The closed half of a wheel-motor housing turns with the magnets and carries the tyre. Heights in mm are from the outer face of its bearing.

- Bearing: 32 × 9, at 0 to 9.
- Encoder target: ring, bore 36.2, outside 57, underside at 10.8.
- Fixed encoder board: underside at 12.8; its three screw heads reach down to 10.8 and out to radius 15.9.
- Magnet ring: steel, 114.1 × 30, at 8.5 to 38.5.
- Cover: lands at 43.5; spigot 114.92 reaches down to 38.8, with an O-ring at 41.3. Six M3 screws on a 121 circle reach 7.7 deep.
- Tyre: bore 126, bead 35.5 wide centred at 26, inside radius 68 at the bead's sides; twelve ribs 6 wide and 30 long reach in to radius 61.6, the first 15° from a screw.
- Fixed winding: down to 4.3 at radius 48.
- Loads: 1,450 N across the bearing, 560 N along the axis, 21.5 N m.
- Splashed floors; 3,000 a year.

A deep shell with ribs and flutes is cast close to shape in A380, then turned where it locates. Tyre seat, ring seat and bearing seat are cut in one chucking, so the magnets run true with the bearing.

The bearing seat is 0.025 mm tight. Its boss joins a floor about 4 mm thick, stiffened by six 3 mm ribs, which also carry the encoder target beside a turned pilot. The floor rises outward in a cone.

The magnet ring is 0.1 mm tight in a 114 mm seat and stands on a ledge. Above it, a 115 mm bore takes the spigot, with a 20° ramp to lead in the O-ring.

The tyre seat is 127 mm, to stretch the bead, with a 4.5 mm lip below. Twelve flutes, drafted by 1° a side, grip the ribs at their 5 mm lower end. The screw threads, 9 mm deep, lie between flutes. Powder coat protects the outside.

The model, in build123d:

```python
"""Cup. It lies on its closed side at z = 0; the brief's heights start at the bearing's outer face, z = 4."""

from math import radians, tan
from build123d import *

BREAK, LEAD = 0.3, 0.5  # a broken edge, a lead-in
TYRE_W = 44
TYRE_Z = 30
SPLINES = 12
SPLINE_TURN = 15
SIDE_LOW, SIDE_HIGH = TYRE_Z - TYRE_W / 2, TYRE_Z + TYRE_W / 2
RIM_R = 68
CONE_R = 64.2
FLAT_R = 38
BLEND = 3
SCREWS = 6
SCREW_R = 60.5
SCREW_D = 3
LIP_T, SEAT_R = 4.5, 63.5  # the two lips that clamp the tyre's bead, and its seat
LIP_Z, RIM_Z = SIDE_LOW + LIP_T, SIDE_HIGH - LIP_T
SCREW_TAP = 9
SCREW_DRILL = 11
SPIGOT_R = 57.5
SPIGOT_PLAY = 0.04
RAMP_LONG, RAMP_ANGLE = 1.4, 20  # the O-ring's lead-in opens to 116, over a ring of 115.8 at most
CUP_WALL, CUP_BOSS_R, LEDGE_R, CAST_DRAFT, CAST_FILLET = 4, 21, 53, 2, 1
RIBS, RIB_T, RIB_R, RIB_FILLET = 6, 3, 28, 0.8
FLUTE_Z, FLUTE_R, FLUTE_W, FLUTE_DRAFT = 14.5, 62, 5, 1  # the grooves for the bead's ribs, at their lower end
BIG = (35, 47, 7)
SMALL = (15, 32, 9)
SMALL_Z = 4
BIG_FIT, SMALL_FIT = 0.02, 0.025  # within 0.008, inside N7: the C3 play bears no more; retaining compound holds the rings in the hot seats
ABUTMENT_R, FUNNEL_R = 14, 17  # under the small bearing's outer ring, and its lead-in, which clears the board's screws
CORE_R = 51
CORE_Z = LIP_Z
SHEET = 0.5
SHEETS = 60
AIR_GAP = 0.5
MAGNET_T = 2.45
BOND = 0.05
RING_T = 3
STACK = SHEET * SHEETS
CORE_TOP = CORE_Z + STACK
RING_IN_R = CORE_R + AIR_GAP + MAGNET_T + BOND
RING_R = RING_IN_R + RING_T
TARGET_Z = 14.8
TARGET_IN_R = 18
TARGET_PILOT_H = 0.7


def slope(angle):
    return tan(radians(angle))


def outline(corners, plane=Plane.XZ):
    """A sketch through (u, v) corners; a third number rounds that corner."""
    with BuildSketch(plane) as sketch:
        with BuildLine():
            Polyline([c[:2] for c in corners], close=True)
        make_face()
        for u, v, radius in (c for c in corners if len(c) == 3):
            fillet(sketch.vertices().sort_by_distance((u, v, 0))[0], radius)
    return sketch.sketch


def tapped(d, pitch, thread, depth, point=140):
    """The section of a blind tapped hole with a chamfered mouth, from z = 0 down."""
    core, mouth = (d - pitch) / 2, d / 2 + 0.2
    return outline([(0, 0), (mouth, 0), (d / 2, -0.2), (d / 2, -thread), (core, -thread), (core, -depth), (0, -depth - core / slope(point / 2))])


def hole(section):
    with BuildPart() as tool:
        revolve(section, Axis.Z)
    return tool.part


_spigot, _seat = SPIGOT_R - SPIGOT_PLAY, (BIG[1] - BIG_FIT) / 2
CUP_OUTSIDE = [(0, 0), (FLAT_R, 0, BLEND), (CONE_R, SIDE_LOW, BLEND), (RIM_R - BREAK, SIDE_LOW), (RIM_R, SIDE_LOW + BREAK), (RIM_R, LIP_Z - BREAK)]
CUP_SEAT = [(RIM_R - BREAK, LIP_Z), (SEAT_R, LIP_Z), (SEAT_R, RIM_Z - 2 * LEAD), (SEAT_R - LEAD, RIM_Z)]
CUP_BORE = [(SPIGOT_R + RAMP_LONG * slope(RAMP_ANGLE), RIM_Z), (SPIGOT_R, RIM_Z - RAMP_LONG), (SPIGOT_R, CORE_TOP + BREAK), (RING_R, CORE_TOP - LEAD), (RING_R, CORE_Z)]
CUP_HOLLOW = [(LEDGE_R, CORE_Z), (LEDGE_R - LIP_T * slope(CAST_DRAFT * 2), SIDE_LOW, BLEND), (FLAT_R - LEAD, CUP_WALL, BLEND),
              (CUP_BOSS_R + (TARGET_Z - CUP_WALL) * slope(CAST_DRAFT), CUP_WALL, CAST_FILLET), (CUP_BOSS_R, TARGET_Z)]
_seat = (SMALL[1] - SMALL_FIT) / 2
CUP_PILOT = [(TARGET_IN_R, TARGET_Z), (TARGET_IN_R, TARGET_Z + TARGET_PILOT_H - BREAK), (TARGET_IN_R - BREAK, TARGET_Z + TARGET_PILOT_H)]
CUP_BEARING = [(FUNNEL_R, TARGET_Z + TARGET_PILOT_H), (_seat, SMALL_Z + SMALL[2]), (_seat, SMALL_Z), (ABUTMENT_R, SMALL_Z)]
CUP_FLOOR = [(ABUTMENT_R - 1, CUP_WALL - LEAD), (0, CUP_WALL - LEAD)]


def ribbed(corners, top=TARGET_Z):
    """The cup's turned shape with its cast features: ribs that stiffen the bearing boss and carry the encoder's target, and flutes that drive the tyre."""
    root = CUP_WALL - 1
    grown = 2 * (TARGET_Z - root) * slope(CAST_DRAFT)
    with BuildPart() as body:
        revolve(outline(corners), Axis.Z)
        with BuildSketch(Plane.XY.offset(root)):
            with PolarLocations((CUP_BOSS_R - RIB_T + RIB_R) / 2, RIBS):
                SlotOverall(RIB_R - CUP_BOSS_R + RIB_T + grown, RIB_T + grown)
        extrude(amount=top - root, taper=CAST_DRAFT)
        fillet([edge for edge in body.edges(Select.NEW) if (edge @ 0.5).Z < top - 1], RIB_FILLET)
        with BuildSketch(Plane.XY.offset(FLUTE_Z)):
            with PolarLocations(FLUTE_R + FLUTE_W / 2, SPLINES, SPLINE_TURN):
                RectangleRounded(FLUTE_W, FLUTE_W, RIB_FILLET)
        extrude(amount=SIDE_HIGH - FLUTE_Z, taper=-FLUTE_DRAFT, mode=Mode.SUBTRACT)
    return body.part


body = ribbed(CUP_OUTSIDE + CUP_SEAT + CUP_BORE + CUP_HOLLOW + CUP_PILOT + CUP_BEARING + CUP_FLOOR)
thread = hole(tapped(SCREW_D, 0.5, SCREW_TAP, SCREW_DRILL))
with BuildPart() as cup:
    add(body)
    with Locations((0, 0, RIM_Z)), PolarLocations(SCREW_R, SCREWS):
        add(thread, mode=Mode.SUBTRACT)

result = cup.part
```
